This work table stands in front of an upright sanding belt and is held at its left end only.

- Datum: the tilt axis, which is the table's inner top edge, at the bracket's face; x right along the axis.
- Belt: from x = 35 to 185, 1.5 mm behind the axis. Work needs support past both its edges, and at least 125 mm outward.
- Tilt: level to 45 degrees down, with 2 degrees to spare each way. A scale is read at a fixed pointer, screwed to the bracket at 75 mm radius, 13 degrees below level to the rear; its tip reaches in to 59 mm.
- Clamp: the M8 stud of a lever, screwed into the bracket 42 mm from the axis, 66 degrees below level to the rear.
- Guide: a steel arc of 23 mm radius, held to the table by two 4 mm pins, runs in the bracket. The pins stand 42 and 94 degrees below level, counted from the rear; the first is longer and stops the table 2 degrees above level. The bracket's front edge, 6.5 mm behind the axis, can serve as the stop at full tilt.
- Mitre bar: T-section, 15.6 mm neck, 20 mm foot, 5.8 mm high; it slides along x.
- Dust hood: below the table, from x = 1 to the right. The inner top edge of its front wall lies 11.5 mm in front of the axis and 58.9 mm below it, so 60.0 mm from it.
- Load: 50 N anywhere. Low mass.
- 3,000 a year.

Table, clamping quadrant and ribs would be many pieces if fabricated. At 3,000 a year one die casting in A380 replaces them, and only the T-slot and pin holes are machined.

The top is 242 x 150 mm and reaches 42 and 50 mm past the belt. It is 17 mm thick at its ribs, with a 5 mm skin between them. The inner edge is bevelled underneath, so that it doesn't swing into the belt.

A 7 mm quadrant of 64 mm radius lies on the bracket. It has an 11 mm arc slot for the stud, ticks every 5 degrees, and holes for the guide's pins. A small heel meets the bracket at 47 degrees.

At the far end 50 N makes 11.8 N·m at the quadrant. A gusset 4 mm thick and 33 mm deep would take this alone at 16 MPa. A second one runs aslant toward the front, against twist.

The first gusset is no deeper than this right up to the quadrant, because of the hood. Its lower front corner swings at 57.9 mm radius and clears the hood's edge, 60.0 mm from the axis, by 2 mm. A gusset 35 mm deep, with a foot that swells to 37 mm at the hood's left end, would swing at 60.2 mm and catch that edge at about 41 degrees.

The T-slot is 16 mm wide, 21 mm below and 6 mm deep. Eight shallow grooves collect dust.

CAD program (CadQuery, mm):

```python
"""Belt table. Table and quadrant in one casting; its origin is on the tilt axis, in the face that is clamped to the bracket."""

import cadquery as cq
from math import atan2, cos, degrees, radians, sin, sqrt, tan

SIDES = (-1, 1)
DRAFT = 1.5
EDGE_R = 1.5
ROOT_R = 1
MOTOR_X = -32
SHELL_L = 160
SOCKET = 5
SHOULDER = 41
SHIELD_X = [MOTOR_X + s * (SHELL_L / 2 - SOCKET) for s in SIDES]
GRIT_T = 1
TABLE_T, TABLE_DEPTH, TABLE_GAP, TABLE_SKIN, TABLE_BEVEL, RIB, TILT = 17, 150, 1.5, 5, 43, 3, 45
TILT_ENDS = (-2, TILT + 2)  # the table runs past both ends of its scale, so that it can be set true
GROOVE_W, GROOVE_DEPTH, GROOVE_FIRST, GROOVE_PITCH = 7, 1.5, 19, 14.5  # four each side of the mitre slot
GROOVE_MARGIN = 7  # from the table's end
SLOT_AT, SLOT_W, SLOT_T_W, SLOT_DEPTH = 75, 16, 21, 6  # mitre T-slot
TABLE_BANDS = ((4 - TABLE_DEPTH, -SLOT_AT - 13.5, TABLE_SKIN), (-SLOT_AT - 10.5, -SLOT_AT + 10.5, SLOT_DEPTH + 3.5), (-SLOT_AT + 13.5, -6, TABLE_SKIN))
BELT_TABLE_BAYS = (4, 1, 2, 3)  # pockets in each band
POCKET_R = 2
CLAMP_SLOT = 11
SLOT_RIM = (2.5, 1.5)
TICK_W = 0.8
TICK_STEP = 5
DRUM_D = 74
BELT_X = 194
BED_W = 172
BED_LEFT = BELT_X - BED_W / 2
BRACKET_X = SHIELD_X[1] + SHOULDER
BRACKET_T = BED_LEFT - BRACKET_X
BRACKET_Y = (-33, 40)
BELT_PIVOT = (-DRUM_D / 2 - GRIT_T - TABLE_GAP, 128)  # the table's inner edge: y, z from the axis of the belt's lower drum
BELT_TABLE_W, QUADRANT_R, QUADRANT_T, QUADRANT_TICKS = 242, 64, 7, (5, 8)  # ticks: short, long
QUADRANT_SLOT_R = 42
QUADRANT_SLOT_ENDS = (-147, -30)
QUADRANT_ROOT_R = 8
GUIDE_R = 23
GUIDE_PINS = (-42, -94)
GUIDE_PIN_D = 4
GUSSET_Y, GUSSET_T, GUSSET_H, GUSSET_L = -46, 4, 33, 180  # under the belt table, from its quadrant; at this depth it swings clear of the dust hood by 2
STRUT_Y, STRUT_H, STRUT_ANGLE = -22.5, 24, -43  # a second gusset runs aslant toward the front, against twist
BELT_TABLE_BANDS = (*TABLE_BANDS[:2], (TABLE_BANDS[2][0], GUSSET_Y - GUSSET_T / 2, TABLE_SKIN), (GUSSET_Y + GUSSET_T / 2, *TABLE_BANDS[2][1:]))
HEEL, HEEL_H = (27, 33), 3.5  # the stop face lies between these distances from the tilt axis
POINTER_ANGLE = -13


def polar(r, angle, centre=(0, 0)):
    return (centre[0] + r * cos(radians(angle)), centre[1] + r * sin(radians(angle)))


def lean(depth, draft=DRAFT):
    """How far a drafted face leans over this depth."""
    return abs(depth) * tan(radians(draft))


def across(x):
    """Workplane (y, z) at x; it extrudes to the right."""
    return cq.Workplane("YZ", origin=(x, 0, 0))


def window(x0, x1, y0, y1):
    """A rectangle in the table's underside, between two x and two y."""
    corners = [(x, y, -TABLE_T) for x, y in ((x0, y0), (x1, y0), (x1, y1), (x0, y1))]
    return cq.Face.makeFromWires(cq.Wire.makePolygon(corners, close=True))


def quadrant_slot(x, depth, width, draft):
    """An arc slot about the tilt axis, with round ends, that narrows from x over depth."""
    w0, w1 = width / 2, width / 2 - lean(depth, draft)
    r = QUADRANT_SLOT_R

    def radial(angle):
        c, s = polar(1, angle)
        return cq.Workplane(cq.Plane((0, 0, 0), (0, c, s), (0, s, -c)))

    a0, a1 = QUADRANT_SLOT_ENDS
    slot = (
        radial(a0)
        .polyline([(r - w0, x), (r + w0, x), (r + w1, x + depth), (r - w1, x + depth)])
        .close()
        .revolve(a1 - a0, (0, 0), (0, 1))
    )
    for s, angle in zip(SIDES, QUADRANT_SLOT_ENDS):
        end = (
            radial(angle)
            .polyline([(r, x), (r + s * w0, x), (r + s * w1, x + depth), (r, x + depth)])
            .close()
            .revolve(180, (r, 0), (r, 1))
        )
        slot = slot.union(end)
    return slot


def gusset(y, height, angle=0, swell=RIB):
    """A tapered rib by which the quadrant carries the table's far end; its foot is deeper by swell"""
    half = GUSSET_T / 2 + lean(TABLE_T - TABLE_SKIN)
    side = (
        cq.Workplane("XZ")
        .polyline([(0, -TABLE_SKIN), (0, -height - swell), (3 * RIB, -height), (GUSSET_L, -TABLE_T)])
        .close()
        .extrude(GUSSET_T, both=True)
    )
    if swell:  # without it the corner is too blunt to round
        side = side.edges(cq.selectors.NearestToPointSelector((3 * RIB, 0, -height))).fillet(3 * RIB)
    return (
        cq.Workplane("XY", origin=((GUSSET_L + RIB) / 2, 0, -TABLE_SKIN))
        .rect(GUSSET_L + RIB, 2 * half)
        .extrude(TABLE_SKIN - height - RIB, taper=DRAFT)
        .intersect(side)
        .translate((-GUSSET_T / 2, 0, 0))
        .rotate((0, 0, 0), (0, 0, 1), angle)
        .translate((0, y, 0))
    )


def room(plan, skin):
    """The room of a pocket; its plan runs through the centres of its round corners."""
    return (
        cq.Workplane("XY")
        .add(plan)
        .toPending()
        .offset2D(POCKET_R)
        .extrude(TABLE_T - skin, taper=2 * DRAFT)
        .faces(">Z")
        .edges()
        .fillet(POCKET_R / 2)
    )


def table_pockets(start, end):
    """The rooms under the table, so many in each band; their ribs are staggered, and the strut crosses them"""
    r = POCKET_R
    strut = window(0, 2 * GUSSET_L, -GUSSET_T / 2 - r, GUSSET_T / 2 + r).moved(cq.Location((0, STRUT_Y, 0), (0, 0, 1), STRUT_ANGLE))
    foot = window(0, RIB, STRUT_Y, 0)
    # the nook behind the strut's foot opens into the room beside it
    x, y, slope = start + r, TABLE_BANDS[2][1] - r, tan(radians(-STRUT_ANGLE))
    nook = [(x, STRUT_Y + x / slope, -TABLE_T), ((y - STRUT_Y) * slope, y, -TABLE_T), (x, y, -TABLE_T)]
    rooms = [room(cq.Wire.makePolygon(nook, close=True), TABLE_SKIN)]
    for (a, b, skin), count in zip(BELT_TABLE_BANDS, BELT_TABLE_BAYS):
        bay = (end - start + RIB) / count
        for k in range(count):
            far = end - k * bay
            plan = window(far - bay + RIB + r, far - r, a + r, b - r)
            rooms += [room(face.outerWire(), skin) for face in plan.cut(strut, foot).Faces()]
    return rooms


end = BELT_TABLE_W - QUADRANT_T

# the work table: inner edge at the origin, bevelled under it
table = (
    across(-QUADRANT_T)
    .polyline([(0, 0), (-TABLE_DEPTH, 0), (lean(TABLE_T) - TABLE_DEPTH, -TABLE_T), (-TABLE_BEVEL, -TABLE_T), (-0.2, -1.5)])
    .close()
    .extrude(BELT_TABLE_W)
)

# the quadrant, rounded into the table's underside
root_z = -TABLE_T - QUADRANT_ROOT_R
root = (-sqrt((QUADRANT_R + QUADRANT_ROOT_R) ** 2 - root_z**2), root_z)
root_angle = degrees(atan2(-root[1], -root[0]))
quadrant = (
    across(-QUADRANT_T)
    .moveTo(QUADRANT_R, 0)
    .lineTo(root[0], 0)
    .lineTo(root[0], -TABLE_T)
    .threePointArc(polar(QUADRANT_ROOT_R, (90 + root_angle) / 2, root), polar(QUADRANT_ROOT_R, root_angle, root))
    .threePointArc((0, -QUADRANT_R), (QUADRANT_R, 0))
    .close()
    .extrude(QUADRANT_T)
)
table = table.union(quadrant)
table = table.union(quadrant_slot(-QUADRANT_T, -SLOT_RIM[1], CLAMP_SLOT + 2 * SLOT_RIM[0], 10))
table = table.union(gusset(GUSSET_Y, GUSSET_H, swell=0)).union(gusset(STRUT_Y, STRUT_H, STRUT_ANGLE))

# the clamp's slot, and a tick every 5 degrees
rim = QUADRANT_T + SLOT_RIM[1]
table = table.cut(quadrant_slot(-rim, rim, CLAMP_SLOT, 2 * DRAFT))
for angle in range(0, TILT + 1, TICK_STEP):
    tick = (
        across(-QUADRANT_T)
        .transformed(rotate=(0, 0, POINTER_ANGLE - angle))
        .center(QUADRANT_R, 0)
        .rect(2 * QUADRANT_TICKS[angle % (2 * TICK_STEP) == 0], TICK_W)
        .extrude(0.4)
    )
    table = table.cut(tick)

# the eight dust grooves
groove_l = end - GROOVE_MARGIN
groove = (
    cq.Workplane("XY", origin=(groove_l / 2, 0, 0))
    .rect(groove_l - 3, GROOVE_W - 3)
    .offset2D(1.5)
    .extrude(-GROOVE_DEPTH, taper=10)
    .faces("<Z")
    .edges()
    .fillet(0.6)
)
for s in SIDES:
    for k in range(4):
        table = table.cut(groove.translate((0, -SLOT_AT + s * (GROOVE_FIRST + k * GROOVE_PITCH), 0)))

for pocket in table_pockets(0.2, end - 4):
    table = table.cut(pocket)

# the heel that meets the bracket at full tilt
flank = polar(BRACKET_Y[0] + lean(BRACKET_T / 2 - HEEL_H) - BELT_PIVOT[0], -TILT_ENDS[1])
near, far = (polar(reach, -90 - TILT_ENDS[1], flank) for reach in HEEL)
corners = [(near[0] + lean(near[1], 2 * DRAFT), -RIB), near, far, (far[0] - lean(far[1], 2 * DRAFT), -RIB)]
rib = cq.Wire.makePolygon([(-ROOT_R, y, z) for y, z in corners], close=True)
rib = rib.fillet2D(EDGE_R, [v for v in rib.Vertices() if v.Z < -2 * RIB])
heel = (
    cq.Workplane("YZ")
    .add(rib)
    .toPending()
    .extrude(HEEL_H + ROOT_R, taper=DRAFT)
    .faces(">X")
    .edges()
    .fillet(ROOT_R / 2)
)
table = table.union(heel)

# the mitre slot
half = [(SLOT_W / 2, 0), (SLOT_W / 2, -SLOT_DEPTH / 2), (SLOT_T_W / 2, -SLOT_DEPTH / 2), (SLOT_T_W / 2, -SLOT_DEPTH)]
mitre_slot = (
    across(0)
    .polyline([(s * x - SLOT_AT, z) for s in SIDES for x, z in half[::s]])
    .close()
    .extrude(BELT_TABLE_W, both=True)
)
table = table.cut(mitre_slot)

# holes for the guide pins
pins = across(-QUADRANT_T).pushPoints([polar(GUIDE_R, a) for a in GUIDE_PINS]).circle(GUIDE_PIN_D / 2).extrude(QUADRANT_T)
table = table.cut(pins)

result = table
```
